Design the platform that holds a 38 g video unit above a quadcopter's flight boards. Sizes in mm; the origin is the craft's centre, nose toward −y.

- Stands on three posts, 5 across with M2 threads, at (0, −35.8) and (±21.5, 13.2).
- The unit is 37.8 wide, lies from y = −31.4 to 12.6 and has no mounting holes. Two cable ties 1.8 wide go round it and this part, and must not creep along.
- A USB plug with a 12.35 grip enters the unit's side at y = 2.2 with the ties on.
- The unit gives off 9 W, partly through its underside.
- Boards below reach within 2 of this part.
- A top plate lies 20 above the tops of the posts. The unit is 14.4 high and lies on 2 of foam, which has the same windows as this part; the ties are 0.8 thick.
- A knock pulls the unit with 19 N.
- 1,500 a year, flown outdoors.

The plug fixes the rear tie. Its grip ends at y = 8.4 mm, and notches 2.4 mm wide about y = 9.4 mm would let the tie slip 0.3 mm forward, 0.2 mm over the grip. So the rear notches run from y = 8.6 to 10.6 mm: even against their front walls the tie clears the grip by 0.2 mm. It must be tightened square across the unit, as the notches don't hold it at the lid. The front tie goes at −18.5 mm. Each tie sits in a pair of notches 2 mm wide, cut in to x = ±17.2 mm, which keep it from sliding along the unit. The notches end in half circles of 1 mm radius about x = ±18.2 mm. The edges of a taut tie, 0.9 mm from its middle, bear on both sides of the curve at 18.2 − √(1² − 0.9²) = 17.8 mm, and this centres it.

The outline narrows to a tongue at the nose post and widens to two ears at the rear posts. Two 14 × 12 mm windows under the unit let air reach its case.

I rout it from 1.5 mm phenolic laminate, thin enough to fit the unit under the top plate: with foam, unit and tie it takes 1.5 + 2 + 14.4 + 0.8 = 18.7 of the 20 mm. The space for the boards is set by the posts, not by this thickness. Under 19 N the front post takes 8.8 N. At the front window's rear edge, 24.8 mm away, the bending is 217 N mm. The section there is two 8 mm strips with a modulus of 6 mm³, so the stress is 36 MPa, which the laminate stands.

CAD program (build123d, mm):

```python
"""Deck."""

from build123d import *

M2_HOLE = 2.2
DECK_T = 1.5
NOSE_POST_Y, EAR_X, EAR_Y = -35.8, 21.5, 13.2
POSTS = [(0, NOSE_POST_Y), (-EAR_X, EAR_Y), (EAR_X, EAR_Y)]
EAR_EDGE_X = EAR_X + 3
TIE_YS = (-18.5, 9.6)  # the rear notches begin behind the grip of a USB plug
NOTCH_X, DECK_NOTCH_W, PRONG_X, DECK_WAIST_X = 17.2, 2, 19.8, 15
EAR_FRONT_Y, EAR_BACK_Y = TIE_YS[1] + DECK_NOTCH_W / 2, EAR_Y + 3
DECK = [(3, NOSE_POST_Y - 3, 2.8), (4.7, -29.3, 2), (12, -29.3, 2), (12, -22.3, 2), (PRONG_X, -22.3, 0.8), (PRONG_X, -14.7, 0.8),
        (DECK_WAIST_X, -14.7, 2), (DECK_WAIST_X, 5, 2), (PRONG_X, 5, 0.8), (PRONG_X, EAR_FRONT_Y, 0), (EAR_EDGE_X, EAR_FRONT_Y, 2.6), (EAR_EDGE_X, EAR_BACK_Y, 2.9),
        (15, EAR_BACK_Y, 3), (11, 12, 3)]  # under the unit
VENT_W, VENT_L, VENT_R, VENT_YS = 14, 12, 2, (-17, -1)


def outline(corners):
    """A sketch through corners (x, y, radius)."""
    with BuildSketch() as sketch:
        with BuildLine():
            Polyline(*[c[:2] for c in corners], close=True)
        make_face()
        for x, y, r in corners:
            if r:
                fillet(sketch.vertices().sort_by_distance((x, y, 0))[0], r)
    return sketch.sketch


def both_sides(half):
    return half + [(-x, y, r) for x, y, r in reversed(half) if x]


blank = outline(both_sides(DECK))
with BuildPart() as deck:
    with BuildSketch():
        add(blank)
        with Locations(*[(s * PRONG_X, y) for s in (-1, 1) for y in TIE_YS]):  # notches for the ties
            SlotOverall(2 * (PRONG_X - NOTCH_X), DECK_NOTCH_W, mode=Mode.SUBTRACT)
        with Locations(*[(0, y) for y in VENT_YS]):
            RectangleRounded(VENT_W, VENT_L, VENT_R, mode=Mode.SUBTRACT)
    extrude(amount=DECK_T, dir=(0, 0, 1))
    with Locations(*POSTS):
        Hole(M2_HOLE / 2)

result = deck.part
```
